Two neighbouring arms of the microrobot stand at right angles, and their outer ends need tying together underneath. We need ten of these a year.

Origin at the robot's centre, x and y along the two arms. Each arm's frame ends at 13.0 mm and is 2.8 mm wide. Its two walls, 0.16 mm thick, have lower edges that slope from 4.17 mm below the axis at 12.2 mm out to 4.05 mm at 13.0. The deck between them lies 4.03 mm below the axis. A leg stands against each wall's outside from 12.75 mm outward; don't run into it.

The beating wings put up to 0.05 N along the tie, in push and pull. The fine tether also needs a straight run of 4 mm under it, to be anchored there. Keep it non-conducting.

The shortest tie is a straight strip at 45° between the facing corners, 15.9 mm long. Pushing is the worse load. At 0.3 mm wide and 0.16 mm thick, with both ends glued fast, it buckles at 4π² × 8000 × 1.02e-4 / 15.9² = 0.13 N, against 0.05 N.

Each end widens to a foot of 0.8 × 1.4 mm that reaches from the arm's middle to its outer face. The foot rests on the wall's edge at 12.2 mm, and glue fills the 0.14 mm between it and the deck. The strip passes the leg with about 0.13 mm to spare.

The plain underside leaves ample length for the tether. Phenolic laminate insulates beside those wires, and the laser cuts strip and feet as one flat piece.

CAD program (build123d, mm):

```python
"""Lower brace. z = 0 is its underside, 4.33 mm below the arms' axis."""

import math
from build123d import *

PLATE = 0.16
FRONT = 13.0
FRAME_W = 2.8
BRACE_W = 0.3
FOOT_L, FOOT_W = 0.8, 1.4  # a brace's foot on a frame's front corner
BRACE_END = (FRONT - FOOT_L + BRACE_W, FRAME_W / 2 - BRACE_W / 2)


def brace_outline():
    """Ties the front corners of two neighbouring modules. Its origin is the robot's centre."""
    (x, y), middle = BRACE_END, sum(BRACE_END) / 2
    with BuildSketch() as sketch:
        with Locations((middle, middle)):
            Rectangle((x - y) * math.sqrt(2), BRACE_W, rotation=-45)
        with Locations((FRONT - FOOT_L / 2, (FRAME_W - FOOT_W) / 2)):
            Rectangle(FOOT_L, FOOT_W)
        with Locations(((FRAME_W - FOOT_W) / 2, FRONT - FOOT_L / 2)):
            Rectangle(FOOT_W, FOOT_L)
    return sketch.sketch


outline = brace_outline()
thickness = PLATE

with BuildPart() as part:
    extrude(outline, amount=thickness, dir=(0, 0, 1))

result = part.part
```
